A robot's drive chain has two runs that pass about 40 mm apart, centre to centre, and rise at about 20 degrees between two idlers. When the upper run is slack it must not sag onto the lower one, so something must keep them apart. It mounts on a steel plate beside the chain, at two M6 threads 32 mm apart on a line parallel to the runs and midway between them. Measured from that plate's face, the chain occupies 6 to 23 mm, and the tyre begins at 34.5 mm; screw heads must clear it. The link plates are 11.8 mm high. Only the weight of the slack run, a few newtons, rests on the part, sliding at up to 0.23 m/s with oil, water and grit about. Twenty a year.

The load is tiny; rubbing is what matters. Acetal slides well on steel without care, takes up little water and bears chain oil. At twenty a year it is milled from plate, since a mould would never pay.

Between the link plates of the two runs there is 40 − 11.8 = 28.2 mm. A block 20 mm high leaves about 4 mm on each side, so a tight chain doesn't touch it and a slack one soon finds support.

It is 60 mm long with fully round ends of 10 mm radius, so links meet no corner whichever way the chain runs. Its 25 mm depth reaches 2 mm past the chain's outer edge and leaves 9.5 mm to the tyre for washers and low screw heads.

Two plain 6.6 mm holes, 32 mm apart, take the screws and keep the block from turning.

CAD program (build123d, mm):

```python
"""Chain divider."""

from build123d import *

SIDES = (-1, 1)
CLEAR = {3: 3.4, 4: 4.5, 5: 5.5, 6: 6.6, 8: 9, 10: 11}
DIVIDER = (60, 20, 25)
DIVIDER_SCREWS = 32
UP = (Align.CENTER, Align.CENTER, Align.MIN)
Z = Vector(0, 0, 1)


def facing(point, way):
    """A place whose z axis points that way."""
    return Plane(origin=point, z_dir=way).location


def drill(points, way, d, depth):
    """Holes that start at the points and run that way."""
    with Locations(*[facing(p, way) for p in points]):
        Cylinder(d / 2, depth, align=UP, mode=Mode.SUBTRACT)


def divider_outline():
    with BuildSketch(mode=Mode.PRIVATE) as outline:
        SlotOverall(*DIVIDER[:2])
    return outline.sketch


with BuildPart() as divider:
    extrude(divider_outline(), DIVIDER[2])
    drill([(s * DIVIDER_SCREWS / 2, 0, 0) for s in SIDES], Z, CLEAR[6], DIVIDER[2])

result = divider.part
```
